Between the two wheels of a toy robot's foot the sole is open. Close it, so that no finger reaches the axle and ratchet.

Datum: the axle's centre, x outward, z up, depth from the middle plane.
- Wheels: 20 mm across, inner faces at ±17.5. The floor is at z = -10. The foot tilts up to 45° outward and must keep rolling.
- Shoe: its inner side stands at x = -9.3. Its sole lies 9.4 below the axle and rises 8° outward. The opening ends at x = 10.5 and z = 9.
- Leg shells: pegs of 2.4 mm, 3 mm long, at (-3.2, 13) and (15.3, -1.2), with shoulders at ±17.0.
- Inside: a ratchet of 4.5 mm radius, and a pawl that runs 45° up and outward from it.

It carries only a child's poke. Two a toy, 400,000 a year.

Tilting decides the shape. I round the corner between side and sole with an 8.7 mm radius, centred almost on the axle. As the foot tilts, the heel therefore stays about 1 mm off the floor, from 0 to 45°.

The piece is a trough 33.8 mm long, with walls 1.8 mm thick at the middle. It clears the wheels by 0.6 mm at each end and the ratchet by more than 2 mm. Its edges stop 0.4 mm short of the opening's.

Two long eyes, 4.8 mm across at their ends, take the pegs, and a thin web ties each to the trough. They lie on either side of the pawl's path. The leg's shells trap the heel between their shoulders with 0.1 mm a side, so it needs no screw.

It is moulded in ABS to match the shoe. The mould parts at the middle, and the walls and the eyes' bores taper from there both ways.

The part in FreeCAD (millimetres):

```python
"""Heel. The piece of sole between the two wheels.

The origin is the leg's hip, on the middle plane; the axle's centre lies at x = 6.2, z = -40.
"""

import math
import FreeCAD as App
import Part
from FreeCAD import Vector


def oblong(x0, x1, z0, z1, r=0):
    return [(x0, z0, r), (x1, z0, r), (x1, z1, r), (x0, z1, r)]


WALL = 1.8
DRAFT, PIN_DRAFT = 1, 0.6
SHOE = [(-3.3, -27.5, 4), (-2.9, -50.6, 9), (49, -43.5, 6.5), (43.5, -28.8, 8)]
WHEEL_SPAN = (17.5, 22.5)
HEEL_GAP = (-8, 16.7, -60, -31)
HEEL_EYES, HEEL_EYE, HEEL_PEG, HEEL_HALF = [(3, -27), (21.5, -41.2)], 4.8, 2.4, WHEEL_SPAN[0] - 0.6
HEEL_LINKS = [(-1.6, -36.5), (12.3, -47)]


def lean(depth, draft=DRAFT):
    return abs(depth) * math.tan(math.radians(draft))


def corners(outline, y, inset=0):
    """The round corners of a convex outline at y, moved in by inset.

    Each is the start, middle and end of its arc; the three coincide at a sharp corner.
    """
    arcs = []
    for k, (x, z, r) in enumerate(outline):
        here = Vector(x, y, z)
        before, after = outline[k - 1], outline[(k + 1) % len(outline)]
        back = (Vector(before[0], y, before[1]) - here).normalize()
        ahead = (Vector(after[0], y, after[1]) - here).normalize()
        half = back.getAngle(ahead) / 2
        inward = (back + ahead).normalize()
        here = here + inward * (inset / math.sin(half))
        radius = max(r - inset, 0.5) if r else 0
        run = radius / math.tan(half)
        arcs.append((here + back * run, here + inward * (radius / math.sin(half) - radius), here + ahead * run))
    return arcs


def ring(outline, y, inset=0):
    arcs, edges = corners(outline, y, inset), []
    for (_, _, r), (start, middle, end), following in zip(outline, arcs, arcs[1:] + arcs[:1]):
        if r:
            edges.append(Part.Arc(start, middle, end).toShape())
        edges.append(Part.LineSegment(end, following[0]).toShape())
    return Part.Wire(edges)


def slab(outline, root, tip, inset=0, draft=DRAFT):
    """A prism along y that narrows from root to tip."""
    return Part.makeLoft([ring(outline, root, inset), ring(outline, tip, inset + lean(tip - root, draft))], True, True)


def rod(at, root, tip, d, draft=DRAFT):
    """A pin along y, d across at its tip and thicker at its root."""
    long = abs(tip - root)
    return Part.makeCone(d / 2 + lean(long, draft), d / 2, long, Vector(at[0], root, at[1]), Vector(0, tip - root, 0))


def slot(start, end, y, r):
    """The outline at y of a slot with round ends of radius r about start and end."""
    a, b = Vector(start[0], y, start[1]), Vector(end[0], y, end[1])
    along = (b - a).normalize() * r
    side = Vector(-along.z, 0, along.x)
    return Part.Wire([
        Part.Arc(a + side, a - along, a - side).toShape(),
        Part.LineSegment(a - side, b - side).toShape(),
        Part.Arc(b - side, b + along, b + side).toShape(),
        Part.LineSegment(b + side, a + side).toShape(),
    ])


heel = slab(SHOE, 0, HEEL_HALF, 0.3, PIN_DRAFT)
heel = heel.cut(slab(SHOE, 0, HEEL_HALF, 0.3 + WALL, -PIN_DRAFT))
heel = heel.common(slab(oblong(*HEEL_GAP), 0, HEEL_HALF, 0.4))
for eye, start in zip(HEEL_EYES, HEEL_LINKS):
    link = Part.makeLoft([slot(start, eye, 0, WALL / 2), slot(start, eye, HEEL_HALF, WALL / 2 - lean(HEEL_HALF))], True, True)
    heel = heel.fuse(link).fuse(rod(eye, 0, HEEL_HALF, HEEL_EYE)).removeSplitter()
    heel = heel.cut(rod(eye, HEEL_HALF, 0, HEEL_PEG - 0.1, PIN_DRAFT))
heel = heel.fuse(heel.mirror(Vector(0, 0, 0), Vector(0, 1, 0))).removeSplitter()

result = heel
Part.show(result)
```
